- Drives a motorcycle's rear chain from the gearbox's output shaft.
- Chain 520: pitch 15.875 mm, rollers 10.16 mm; 15 teeth.
- Shaft spline: 30 teeth, module 0.8, 25° flanks, 24.8 mm over the tips.
- Datum: the chain's middle plane. A collar of 35 mm diameter ends 9 mm inboard of it; the lock washer under the nut begins 5 mm outboard.
- Torque 332 N m, chain pull 8.7 kN.
- Rubber rings against chain noise are moulded on both sides, between 25.4 and 32.5 mm radius, and must not come loose.
- Rain, grit and chain grease.
- 40,000 a year.

Teeth and spline wear, while the body must stay tough, so it is forged in C45, turned, milled and broached, and only teeth and spline are induction hardened. Blackening gives light protection.

The tooth gaps have a 5.15 mm radius for the 10.16 mm rollers. The rim is 5.8 mm wide and thins toward the 84 mm tip circle, so that the links find their way on.

A hub as narrow as the rim would put 135 MPa on the spline. The hub therefore fills the whole space from collar to washer, 14 mm, with a 38 mm boss on the inboard side. On 30 spline teeth 1.2 mm high the pressure is 332 / 0.0118 / (30 x 1.2 x 14) = 56 MPa.

Five 4 mm holes at 29 mm radius let the rubber run through and tie both rings together.

CAD program (CadQuery, mm):

```python
"""Sprocket."""

from math import acos, atan2, cos, degrees, pi, radians, sin, tan
import cadquery as cq


def polar(radius, angle):
    return cq.Vector(radius * cos(radians(angle)), radius * sin(radians(angle)))


def heading(way):
    return degrees(atan2(way.y, way.x))


ADDENDUM = 0.9
END_SPLINE = (0.8, 30, -0.4, 25)  # module, count, shift, angle
BACKLASH, SPLINE_PLAY = 0.1, 0.07
SPROCKET_TEETH, CHAIN_PITCH, ROLLER_SEAT, SPROCKET_R, TOOTH_WIDTH = 15, 15.875, 5.15, 42, 5.8
SPROCKET_HUB = 10
DAMPER = (25.4, 32.5)
DAMPER_KEYS = (29, 5, 4)
SPROCKET_BOSS = (19, 9)  # radius and reach of the hub behind


def tip_radius(teeth):
    module, count, shift, _ = teeth
    return module * (count / 2 + shift + ADDENDUM)


def belt(wheels):
    """The outline of a belt that runs anticlockwise round wheels (x, y, radius); a negative radius makes a hollow."""
    runs = []
    for (x0, y0, r0), (x1, y1, r1) in zip(wheels, wheels[1:] + wheels[:1]):
        way = cq.Vector(x1 - x0, y1 - y0)
        out = polar(1, heading(way) - degrees(acos((r0 - r1) / way.Length)))
        runs.append(((x0 + out.x * r0, y0 + out.y * r0), (x1 + out.x * r1, y1 + out.y * r1)))
    outline = cq.Workplane("XY").moveTo(*runs[0][0])
    for (_, end), (following, _) in zip(runs, runs[1:] + runs[:1]):
        outline = outline.lineTo(*end).tangentArcPoint(following, relative=False)
    return outline.close()


def wheel(centre, radius):
    return (centre.x, centre.y, radius)


def turned(profile):
    """The solid of a closed profile of (radius, z)."""
    return cq.Workplane("XZ").polyline(profile).close().revolve(360, (0, 0, 0), (0, 1, 0))


def half_gap(teeth, r):
    """Half the angle between two involute flanks at radius r."""
    module, count, shift, angle = teeth
    pitch_r, alpha = module * count / 2, radians(angle)
    roll = acos(pitch_r * cos(alpha) / r)
    at_pitch = (module * (pi / 2 - 2 * shift * tan(alpha)) + BACKLASH) / 2 / pitch_r
    return degrees(at_pitch + tan(roll) - roll - tan(alpha) + alpha)


def spline_bore(teeth):
    module = teeth[0]
    return tip_radius(teeth) - 1.5 * module


def spline_hole(teeth):
    """The corners of the broached hole that slides on a spline; its flanks are straight"""
    module, count = teeth[:2]
    half = [(r, half_gap(teeth, r) - degrees(SPLINE_PLAY / r)) for r in (spline_bore(teeth), tip_radius(teeth) + 0.1 * module)]
    corners = [(r, -angle) for r, angle in half[::-1]] + half
    return [polar(r, angle + k * 360 / count).toTuple()[:2] for k in range(count) for r, angle in corners]


def broached(teeth):
    return cq.Workplane("XY").polyline(spline_hole(teeth)).close().extrude(40, both=True)


def sprocket_outline():
    pitch_r, step = CHAIN_PITCH / 2 / sin(pi / SPROCKET_TEETH), 360 / SPROCKET_TEETH
    return [wheel(polar(pitch, k * step + turn), r) for k in range(SPROCKET_TEETH) for pitch, turn, r in ((SPROCKET_R - 1.7, 0, 1.7), (pitch_r, step / 2, -ROLLER_SEAT))]


def sprocket_profile():
    half = [(spline_bore(END_SPLINE), SPROCKET_HUB / 2), (DAMPER[0] - 1.5, SPROCKET_HUB / 2), (DAMPER[0] - 0.5, TOOTH_WIDTH / 2), (36.5, TOOTH_WIDTH / 2), (SPROCKET_R + 0.5, 1.7)]
    hub = [(half[0][0], -SPROCKET_BOSS[1]), (SPROCKET_BOSS[0], -SPROCKET_BOSS[1]), (SPROCKET_BOSS[0], -SPROCKET_HUB / 2)]
    return hub + [(r, -z) for r, z in half[1:]] + half[::-1]


# keys the rubber
key_holes = (
    cq.Workplane("XY")
    .polarArray(DAMPER_KEYS[0], 0, 360, DAMPER_KEYS[1])
    .circle(DAMPER_KEYS[2] / 2)
    .extrude(SPROCKET_BOSS[1], both=True)
)

result = (
    turned(sprocket_profile())
    .intersect(belt(sprocket_outline()).extrude(SPROCKET_BOSS[1], both=True))
    .cut(key_holes)
    .cut(broached(END_SPLINE))
)
```
